The latch holds a prosthetic knee straight. It is fixed to an 8 mm shaft, the datum, by an M4 screw from the rear into a dimple, and lies in a pocket 28.9 mm wide. The knee axis is 15 mm behind and 12.3 mm above. The swinging part has two teeth, 4 to 14 mm either side of the middle, with a 1.6 mm radius at the inner end. Their upper faces lie 11.2 mm above the shaft and are about 2 mm long front to back. Folding the knee pulls them upward with 5.7 kN in all. A 10 mm screw head stands in the middle plane between them. Turning the latch 16° forward must free the teeth. There the hooks' heels stop on the pocket's floor ahead of the shaft, which rises 31° toward the front in a plane 2.4 mm under the shaft's axis. Shut, the latch stops against the front wall of a 6.5 mm hole under the shaft, square to that floor. A sprung pin, 2.8 mm thick, pushes forward on it 7.7 mm below the shaft to close it. Load must never open it. Sweat is present; 1,500 a year.

Two hooks on one hub catch the teeth, with a 12.4 mm gap between them that clears the screw head and the radii at the teeth. Each is 8.1 mm wide. At 5.7 kN the faces see roughly 175 MPa, but the throats see much more, so the latch is 420 stainless, milled, hardened, its bore ground, and passivated.

The hook faces are arcs of 11.3 mm radius, which leaves 0.1 mm of play over the teeth. Their centre is 0.3 mm ahead of the shaft. The pull then has a small lever that turns the latch shut: 5.7 kN × 0.3 mm = 1.7 N m. The same slope lets tips that have just entered run home. They come free after about 14°, inside the 16° allowed.

At the rear the hub swells to 6.7 mm from the axis, for 2.7 mm of M4 thread. A finger, 3 mm wide with a round end, reaches forward and down to meet the sprung pin.

The part in FreeCAD (millimetres):

```python
"""Latch. Two hooks on one hub. Their faces are arcs about a point just ahead of the shaft: tips that have entered run home, and load draws them in"""

import FreeCAD as App
import Part
from FreeCAD import Vector
from math import acos, atan2, cos, degrees, hypot, radians, sin

release = 16
shaft_d = 8
lead_in = 0.3
floor_slope = 31
hook_room_depth = 2.4
latch_screw_thread = 4
latch_w, latch_gap, latch_chamfer, hook_bevel = 28.6, 12.4, 0.6, 1.3
latch_hub_r, latch_crown_r, lobe_y, lobe_r, latch_waist_r, latch_waist_angle = 5.6, 6.2, 2.9, 3.8, 2, -72
hook_r = 11.3
hook_undercut = 0.3
gullet_r, gullet_angle, throat_r, throat_angle, tip_r, tip_angle = 2.35, -9, 1.7, -5.5, 0.35, 5.2
hook_nose_r, hook_nose_angle, hook_top_r, hook_reach, shoulder_r, heel_r = 1.3, -3, 14.3, 13.25, 2, 2.5
finger_w, finger_l, finger_r, finger_angle = 3, 8.6, 1.5, -144
ALONG_X = Vector(1, 0, 0)
FAR = 40  # beyond any face of a piece


def toward(start, angle, length):
    """The point at a length from start, at an angle from the second axis toward the first."""
    return start[0] + length * sin(radians(angle)), start[1] + length * cos(radians(angle))


def crossing(a, reach_a, b, reach_b):
    """The point at the given reaches from a and b, on the left of the line from a to b."""
    span = hypot(b[0] - a[0], b[1] - a[1])
    swing = acos((reach_a**2 + span**2 - reach_b**2) / (2 * reach_a * span))
    return toward(a, degrees(atan2(b[0] - a[0], b[1] - a[1]) - swing), reach_a)


def tangent(a, b):
    """The straight from circle a to circle b, each (x, y, radius); a negative radius turns clockwise."""
    span = hypot(b[0] - a[0], b[1] - a[1])
    slant = (a[2] - b[2]) / span
    side = atan2(b[1] - a[1], b[0] - a[0]) - acos(slant if abs(slant) < 1 - 1e-9 else round(slant))
    return [(x + r * cos(side), y + r * sin(side)) for x, y, r in (a, b)]


def outline(circles):
    """A face in side view of arcs and their tangents, counter-clockwise; a circle of radius 0 is a corner."""
    straights = [tangent(a, b) for a, b in zip(circles, circles[1:] + circles[:1])]
    edges = []
    for (x, y, r), (_, start), (end, onward) in zip(circles, straights[-1:] + straights, straights):
        if r:
            first, last = (degrees(atan2(u - x, v - y)) for u, v in (start, end))
            swing = (last - first) % (360 if r < 0 else -360)
            middle = toward((x, y), first + swing / 2, abs(r))
            edges.append(Part.Arc(Vector(0, *start), Vector(0, *middle), Vector(0, *end)).toShape())
        if hypot(end[0] - onward[0], end[1] - onward[1]) > 1e-4:
            edges.append(Part.LineSegment(Vector(0, *end), Vector(0, *onward)).toShape())
    return Part.Face(Part.Wire(edges))


def plate(circles, width):
    """An outline in side view, as thick as width, centred on the YZ plane."""
    return outline(circles).translated(ALONG_X * (-width / 2)).extrude(ALONG_X * width)


def chamfered_plate(circles, width, size):
    """An outline in side view, as thick as width, with the edges of both faces chamfered."""
    solid = plate(circles, width)
    return solid.makeChamfer(size, [e for e in solid.Edges if abs(abs(e.CenterOfMass.x) - width / 2) < 1e-6])


def cross_bore(at, d, width, mouth):
    """A hole along x between two faces, with a lead-in at each, to be subtracted."""
    hole = Part.makeCylinder(d / 2, width - 2 * mouth, Vector(mouth - width / 2, *at), ALONG_X)
    return hole.multiFuse([
        Part.makeCone(d / 2 + mouth, d / 2, mouth, Vector(-width / 2, *at), ALONG_X),
        Part.makeCone(d / 2, d / 2 + mouth, mouth, Vector(width / 2 - mouth, *at), ALONG_X),
    ])


finger_tip = toward((0, 0), finger_angle, finger_l)
pivot, hook_centre = (0, 0), (-hook_undercut, 0)
back_heading = release + floor_slope - 90  # the way in which the hooks' backs face the pocket's end when the lock is open
latch_hub, lobe = (*pivot, latch_hub_r), (lobe_y, 0, lobe_r)
hook_throat = [(*toward(pivot, gullet_angle, latch_crown_r + gullet_r), -gullet_r), (*toward(hook_centre, throat_angle, hook_r - throat_r), -throat_r), (*hook_centre, -hook_r)]
hook_back = [(*toward(hook_centre, tip_angle, hook_r + tip_r), tip_r), (*toward(pivot, hook_nose_angle, hook_top_r - hook_nose_r), hook_nose_r), (*pivot, hook_top_r),
             (*toward(pivot, back_heading + degrees(acos((hook_reach - shoulder_r) / (hook_top_r - shoulder_r))), hook_top_r - shoulder_r), shoulder_r),
             (*toward(toward(pivot, back_heading, hook_reach - heel_r), back_heading + 90, heel_r - hook_room_depth), heel_r)]
latch_belly = [hook_back[-1], (*toward(pivot, latch_waist_angle, latch_hub_r + latch_waist_r), -latch_waist_r), latch_hub, lobe]
latch_side = [(*pivot, latch_crown_r), *hook_throat, *hook_back[:-1], *latch_belly]
bevel_edge = [(*toward(toward(pivot, back_heading, hook_reach), back_heading + turn, hook_top_r), 0) for turn in (90, -90)]
belly_edge = [(*toward(hook_back[-1], -20, 3 * heel_r), 0), *latch_belly, (*toward(lobe, 55, 2 * lobe_r), 0)]
finger_side = [(*crossing(finger_tip, finger_r + latch_waist_r, pivot, latch_hub_r + latch_waist_r), -latch_waist_r), (*finger_tip, finger_r),
               (*crossing(pivot, latch_hub_r + latch_waist_r, finger_tip, finger_r + latch_waist_r), -latch_waist_r)]

part = plate(latch_side, latch_w)
# Chamfers that lead it into its pocket and clear the pocket's corners
part = part.common(chamfered_plate(bevel_edge + [(FAR, -FAR, 0)], latch_w, hook_bevel))
part = part.common(chamfered_plate([(y, z, r and r + lead_in) for y, z, r in belly_edge] + [(FAR, FAR, 0), (-FAR / 4, FAR, 0)], latch_w + 2 * lead_in, latch_chamfer + 2 * lead_in))
# The gap between the hooks, and the finger on which the spring presses
gap = Part.makeCylinder(FAR, latch_gap, Vector(-latch_gap / 2, 0, 0), ALONG_X)
part = part.cut(gap.cut(plate([latch_hub, lobe], latch_w)))
part = part.fuse(plate([latch_hub, *finger_side], finger_w)).removeSplitter()
part = part.cut(cross_bore(pivot, shaft_d, latch_w, lead_in))
part = part.cut(Part.makeCylinder(latch_screw_thread / 2, FAR, Vector(0, 0, 0), Vector(0, 1, 0)))

result = part
Part.show(result)
```
